The bed of a tipping carrier turns on a pin at each rear corner of the chassis. Each pin sits in a round steel boss, and a plate on either side of the corner post carries the boss. This is that plate; the same one must serve all four places.

Taking the pin's axis as datum:
- The boss is 41.8 mm in diameter and is welded in.
- The post's rear face is 25 mm ahead, and the post is 50 mm deep. A rail lies on top of it, from 20 mm below the axis to 10 mm above.
- The bed's floor lies 70 mm above the axis and its rear tube 78 mm behind. Both swing up to 45° about the axis.
- A bush flange turns 0.5 mm from the plate's inner face, so nothing may stand proud there.
- As a full load lifts off, the inner plate is pulled rearward with 28 kN.

1,200 a year, used outdoors.

With the load in the plate's own plane, a flat laser-cut piece of 8 mm S355 is enough, and a plain profile can be turned over for the other side.

The hole is 42.1 mm, so the boss slides in for welding. At the axis, 7 mm of plate stands above the hole and nearly 20 mm below it. Together that is 27 × 8 = 214 mm², and 28 kN gives about 130 MPa on average. The upper strip is worse off, as its middle is 24.5 mm from the line of pull and the lower one's is 31 mm. It takes 28 × 31 / 55.5 = 15.6 kN on 56 mm², or about 280 MPa. S355 yields at 355 MPa, so the plate holds, but that strip must not be made any narrower.

From there the plate widens forward and down to 55 mm below the axis, and it laps 42 mm on to the post. That gives long welds on the post's flank and the rail's. Its front edge stops 8 mm short of the post's front face, and the front 22 mm of its top edge lies 6 mm below the rail's top, which leaves room for the fillets. Behind that, the top edge slopes up past the rail's top to clear the hole. The rear corners are rounded to 24 mm and stay well clear of the swinging bed.

The model, in build123d:

```python
"""Hinge ear."""

from build123d import *

BED_TOP = 965
WALL_H = 400
TUBE = 40
FLOOR_T = 2
SILL_Z = BED_TOP - WALL_H
GATE_GAP = 2
FLOOR_Z = SILL_Z - GATE_GAP
BEARER_Z = FLOOR_Z - FLOOR_T - TUBE  # underside
RUNNER_TUBE = (40, 60, 2.5)
HINGE_Y = 118
HINGE_Z = BEARER_Z - RUNNER_TUBE[1] / 2
HINGE_SLEEVE_D = 42
EAR_T, EAR_R = 8, 28
CHASSIS_REAR = 143
RAIL = 50
BUFFER_H = 20
UPPER_TOP = BEARER_Z - BUFFER_H

post, top = CHASSIS_REAR - HINGE_Y, UPPER_TOP - 6 - HINGE_Z
with BuildPart() as ear:
    with BuildSketch() as outline:
        Polygon((-EAR_R, -EAR_R), (post + 6, -55), (post + RAIL - 8, -55), (post + RAIL - 8, top), (post + 20, top), (EAR_R / 2, EAR_R), (-EAR_R, EAR_R), align=None)
        fillet(outline.vertices().group_by(Axis.X)[0], EAR_R - 4)
        Circle(HINGE_SLEEVE_D / 2 + 0.05, mode=Mode.SUBTRACT)
    extrude(amount=EAR_T)

result = ear.part
```
